Each of three gear cases on a robot has a dry chamber at the back, where the harness lies in a slack loop. The chamber is a round opening of 128 mm in a flat face that continues to at least 150 mm diameter, and this part closes it. A 1 mm rubber gasket, squeezed to 0.8 mm, lies between. Two of the cases are out in rain and hose jets, to IP65; one is inside the hull.

It carries no load beyond the gasket's own push, but comes off whenever a lead is changed. Nothing may stand proud to catch on wire or branches. We need 150 a year.

The rim is 11 mm wide, so the cover is a 148 mm disc, set 1 mm inside the case's edge where it can't be prised up. Six countersunk M3 screws on a 138 mm circle run down the middle of the rim, 69 mm apart. That spacing matters more than strength, because a thin cover lifts off its gasket between screws that stand far apart. A 2 mm one would. Squeezed by 0.2 mm, even soft rubber of 3 MPa pushes with 0.6 MPa, or 6 N on each millimetre of its 10 mm wide ring, and the rim, taken as a 10 x 2 mm strip clamped at the screws, would bow by 0.8 mm. On that gasket the two outdoor cases would miss IP65. So the cover is 5 mm thick. Bow falls with the cube of thickness, to 0.05 mm, and midway between screws the rubber keeps three quarters of its squeeze. That costs 0.14 kg a cover, which then weighs 0.23 kg. The screws are M3 x 12, and reach 6.2 mm into the case's 7 mm threads.

The flush M3 heads alone would need only about 2 mm, as their cone is 1.9 mm deep. I use 5052, laser-cut, drilled, countersunk and anodised, which stands up to weather. With no step or spigot, the disc goes on in any of six positions.

The model, in CadQuery:

```python
"""Case cover."""

import cadquery as cq

CLEAR = {3: 3.4, 4: 4.5, 5: 5.5, 6: 6.6, 8: 9, 10: 11}  # ISO 273
SUNK_HEAD = 2.24  # ISO 10642, times the thread
COVER_T = 5  # keeps the rubber gasket squeezed between screws 69 apart
BIG_R = 75
CASE_SCREW_IN = 6

result = (
    cq.Workplane("XY")
    .circle(BIG_R - 1)
    .extrude(COVER_T)
    .faces(">Z")
    .workplane(origin=(0, 0, COVER_T))
    .polarArray(BIG_R - CASE_SCREW_IN, 0, 360, 6)
    .cskHole(CLEAR[3], SUNK_HEAD * 3, 90)
)
```
